- Roof of a quadcopter's body and the deck for its battery and action camera, 400 g together, strapped on over a glued rubber pad. At full thrust they press with 12 N.
- Datum, in mm: x = 0 on the centre line, y = 0 midway between the motors, nose toward -y.
- It rests on eight posts, 5 across and tapped M3, at (±15, -116.5), (±9.75, -78.5), (±18.25, -15.5) and (±9.5, 46).
- Nothing may stand proud under the pad or pack.
- Two camera cheeks, 2.5 thick, need sideways location at their top edge. Each has a tab 4 long and 1 high at x = ±10.75, y = -112.
- A battery plug of 16 x 16 x 8 and its two 3.2 mm leads must pass upward between y = -110 and -85.
- Dry weather; 400 a year.

A flat deck with little load should be light, so this is 2.5 mm phenolic laminate, milled from sheet. The weakest place is beside the tail window, midway between posts 61.5 mm apart, where 13.9 mm of width remains: 12 N there gives 185 N mm on 14.5 mm³, about 13 MPa.

Countersunk M3 screws keep the top flush; their 6.8 mm sinks go 1.7 mm deep. The cheeks' tabs stand in blind pockets 1.15 mm deep, with 0.15 mm of play, so the upper face stays closed there.

The front window is 10.6 mm wide and about 25 long, enough for the plug to go through on edge. Three pairs of windows lighten the waist, and small slanted slots flank the front window. Behind the tail window is a 7.5 mm hole between two tie slots.

The part in CadQuery (millimetres):

```python
"""Top plate."""

import math
import cadquery as cq

PLATE = 2.5
NOSE_POST, FRONT_POST, REAR_POST, TAIL_POST = (15, -116.5), (9.75, -78.5), (18.25, -15.5), (9.5, 46)
TOP_HOLE, TOP_SINK = 3.4, 6.8  # ISO 10642 M3
CORNER = 1.2  # inside radius at the corners of the deck windows
TOP_OUTLINE = [(0, -116.5, 12), (8.5, -118.5, 5), (10.3, -124.5, 2), (16, -123.5, 5), (19.3, -119, 5), (19.3, -113.5, 4), (14.7, -110.5, 3), (15, -88, 20),
               (15.8, -77, 4), (13.2, -71.5, 4), (13.2, -22.5, 2), (22.4, -18.5, 3), (22.4, -12.3, 3), (17.3, -9, 3), (16.5, -4, 4), (12.8, 1, 5),
               (11.2, 33.5, 4), (15.6, 40.5, 3), (12.6, 50.3, 3), (6.2, 51.8, 1), (5.2, 47.5, 2), (0, 45, 2)]
LEAD_WINDOW = [(0, -110, 0), (5.3, -110, 1.5), (5.3, -87.3, 2), (0, -85, 5)]
TAIL_WINDOW = [(0, -3, 4), (6, 0, 1.5), (4.9, 20, 20), (3.6, 26.5, 2), (0, 27.5, 5)]
DECK_WINDOW = [(2.3, -27, CORNER), (7.9, -24, CORNER), (7.9, -8.8, CORNER), (2.8, -10.5, CORNER)]
DECK_WINDOW_PITCH = 23.2
VENT_X, VENT_Y, VENT_PITCH, VENT_SIZE, VENT_SLANT = 10.6, -95, 6, (3.4, 2.2), 25
SMA_Y, SMA_HOLE, SMA_TIE_X, SMA_TIE_SLOT = 37, 7.5, 6, (4.2, 2.2)
CAMERA_WIDTH = 19
KEY_Y, KEY_LENGTH, KEY_HIGH, KEY_PLAY = -112, 4, 1, 0.15  # each cheek's tab stands in a blind pocket in the underside
DOG_BONE, DOG_BONE_INSET = 0.55, 0.35  # corner reliefs for a 1 mm bit
CHEEK_X = (CAMERA_WIDTH + PLATE) / 2


def pair(*points):
    """Each point and its twin on the left."""
    return [(side * x, y) for x, y in points for side in (1, -1)]


def both(half):
    """A whole outline from its right half, which starts and ends on the centre line."""
    whole = half + [(-x, y, r) for x, y, r in reversed(half) if x]
    return [(x, y, r) for x, y, r in whole if x or r]


def rounded(corners):
    """A closed outline of straight edges with a radius at each corner."""
    arcs = []
    for before, (x, y, r), after in zip(corners[-1:] + corners[:-1], corners, corners[1:] + corners[:1]):
        corner = cq.Vector(x, y)
        a, b = (cq.Vector(*before[:2]) - corner).normalized(), (cq.Vector(*after[:2]) - corner).normalized()
        half = math.acos(a.dot(b)) / 2
        reach = r / math.tan(half)
        arcs.append((corner + a * reach, corner + (a + b).normalized() * (r / math.sin(half) - r), corner + b * reach))
    last = arcs[-1][2]
    outline = cq.Workplane("XY").moveTo(last.x, last.y)
    for start, middle, end in arcs:
        outline = outline.lineTo(start.x, start.y).threePointArc((middle.x, middle.y), (end.x, end.y))
    return outline.close()


def tab_slots(length, width, depth, ys):
    """Square-ended slots for the tabs of both cheeks, with dog-bone corners."""
    centres = pair(*[(CHEEK_X, y) for y in ys])
    dx, dy = width / 2 - DOG_BONE_INSET, length / 2 - DOG_BONE_INSET
    reliefs = [(x + i * dx, y + j * dy) for x, y in centres for i in (1, -1) for j in (1, -1)]
    return (
        cq.Workplane("XY")
        .pushPoints(centres).rect(width, length).extrude(depth)
        .pushPoints(reliefs).circle(DOG_BONE).extrude(depth)
    )


def deck_windows():
    """Three pairs of windows, alike in the top plate and in its pad."""
    return [[(side * x, y - row * DECK_WINDOW_PITCH, r) for x, y, r in DECK_WINDOW] for side in (1, -1) for row in range(3)]


plate = rounded(both(TOP_OUTLINE)).extrude(PLATE)
for window in (both(LEAD_WINDOW), both(TAIL_WINDOW), *deck_windows()):
    plate = plate.cut(rounded(window).extrude(PLATE))
for side in (1, -1):
    vents = [(side * VENT_X, VENT_Y - k * VENT_PITCH) for k in range(3)]
    plate = plate.cut(cq.Workplane("XY").pushPoints(vents).slot2D(*VENT_SIZE, angle=-side * VENT_SLANT).extrude(PLATE))
plate = plate.cut(cq.Workplane("XY").pushPoints(pair((SMA_TIE_X, SMA_Y))).slot2D(*SMA_TIE_SLOT, angle=90).extrude(PLATE))

plate = (
    plate.faces(">Z").workplane(origin=(0, 0, PLATE))
    .pushPoints([(0, SMA_Y)]).hole(SMA_HOLE)
    .pushPoints(pair(NOSE_POST, FRONT_POST, REAR_POST, TAIL_POST)).cskHole(TOP_HOLE, TOP_SINK, 90)
)

result = plate.cut(tab_slots(KEY_LENGTH + KEY_PLAY, PLATE + KEY_PLAY, KEY_HIGH + KEY_PLAY, [KEY_Y]))
```
